- Joins magnet ring, shaft and propeller into one rotor, in a motor that runs flooded with sea water.
- Datum: the propeller's seat is z = 0; z points aft.
- Shaft: 5 mm, ground. A retaining clip on it bears at z = 5.
- Magnet ring: 35 mm outside, 32.6 inside, ends at z = -2. It must run true to the shaft.
- Windings end at z = -6. So does the bearing's flange; a shim of 5 x 10 x 0.5 mm and 0.1 mm of end play lie between it and this part.
- Propeller: 2 mm floor with an 11.4 mm centre hole, two M3 screw holes at 10.5 mm radius, and two 5 mm water holes at the same radius, a quarter turn away.
- Loads: 0.3 N m peak, 30 N along the shaft either way, 3,800 rpm.
- The windings need a flow of water.
- 400 a year.

Everything here must run true to one axis, so the plate is turned from 6061 bar, with the bore reamed, then drilled, tapped and anodised.

The bore is 4.98 mm, a light press on the shaft, and 10.4 mm long, which keeps the plate square. Nearly half of that length comes from an 11 mm pilot that rises 5 mm to the clip and also centres the propeller. On the other side a low nose ends at z = -5.4, where the shim bears.

A 32.56 mm spigot, 3 mm long, centres the magnet ring, which is glued on. The plate's inner face stays 1 mm off the windings.

Drive torque passes from ring to plate to propeller, so the press fit carries only the shaft's friction. Two M3 threads take it: 0.3 / (2 x 0.0105) = 14 N each. The plate is 5 mm thick, which gives them full depth.

Two 5 mm holes line up with the propeller's and let water flush the windings.

The part in CadQuery (millimetres):

```python
"""Stern end plate. z points aft, but the propeller's seat lies at z = 28.5 here, not at 0."""

import cadquery as cq


class Motor:
    stack = 20
    coil = 2.5
    ring = 35
    ring_bore = 32.6
    shaft = 5
    flange_t = 1
    tube_to = 21.5
    plate = 5
    rebate = 3
    pilot = 11
    pilot_l = 5
    screw = 3
    screw_r = 10.5
    flush = 5


STERN_MOTOR = Motor()
END_PLAY = 0.1
SHAFT_PRESS = 0.02
SHIM_T = 0.5


def plate_face(m):
    """The end plate's outer face, which the propeller is screwed to."""
    return m.stack + m.coil + 1 + m.plate


def plate_line(m):
    inner, outer, nose = plate_face(m) - m.plate, plate_face(m), m.tube_to + m.flange_t + END_PLAY + SHIM_T
    spigot, pilot = m.ring_bore / 2 - 0.02, m.pilot / 2
    return [(pilot, nose), (pilot, inner), (spigot - 0.3, inner), (spigot, inner + 0.3), (spigot, inner + m.rebate), (m.ring / 2, inner + m.rebate),
            (m.ring / 2, outer - 0.3), (m.ring / 2 - 0.3, outer), (pilot, outer), (pilot, outer + m.pilot_l - 0.5), (pilot - 0.5, outer + m.pilot_l)]


m = STERN_MOTOR

line = plate_line(m)
bore = (m.shaft - SHAFT_PRESS) / 2
plate = (
    cq.Workplane("XZ")
    .polyline([*line, (bore, line[-1][1]), (bore, line[0][1])])
    .close()
    .revolve(360, (0, 0, 0), (0, 1, 0))
)

face = cq.Workplane("XY", origin=(0, 0, plate_face(m)))
plate = plate.copyWorkplane(face).polarArray(m.screw_r, 0, 360, 2).hole(m.screw, m.plate)
plate = plate.copyWorkplane(face).polarArray(m.screw_r, 90, 360, 2).hole(m.flush, m.plate)  # water flushes and cools the winding

result = plate
```
